The hinge bracket of a motorcycle footrest is a steel U with two level 4 mm cheeks, 32 mm apart, joined by an upright back with 4 mm inside radii, and its open forward end needs a wall that ties the cheeks together. Measured from the hinge pin's axis, the back's inner face is 16 mm inboard, the cheeks end 21.5 mm forward, the footrest's heel sweeps a circle of 18.9 mm radius, and a moving plate passes 18.5 mm outboard. The foot's 650 N presses on the lower cheek's outer edge, 34.5 mm from the back, and 50,000 walls a year must stand rain and road salt.

Without a tie, the lower cheek is a shelf that bends about the back under the foot. A wall fixed to both cheeks and the back makes a box of it.

The wall is a flat blank of S355MC, 4 mm thick like the cheeks, so the welds join equal sections. Bare, it would rust in road salt, so it is powder-coated with the bracket after welding. At 31.6 mm wide it has 0.4 mm of play between the cheeks. I make it the same length the other way: from the back it then reaches 15.6 mm outboard of the pin, short of the moving plate at 18.5 mm. A square also fits whichever way it is picked up.

All four corners have a 4 mm radius, to match the bracket's inside bends. Only 2.6 mm lies between the cheeks' ends and the heel's circle, so the wall can enter by about 2 mm, and the rest of its thickness stands outside.

CAD program (CadQuery, mm):

```python
"""Gusset: the wall as a flat blank, centred on the origin and not on the hinge pin, with its thickness along +Z."""

import cadquery as cq

clevis_t, clevis_r, clevis_gap = 4, 4, 32
gusset_play = 0.4  # in the clevis
gusset_w = clevis_gap - gusset_play

result = (
    cq.Workplane("XY")
    .rect(gusset_w, gusset_w)
    .extrude(clevis_t)
    .edges("|Z")
    .fillet(clevis_r)
)
```
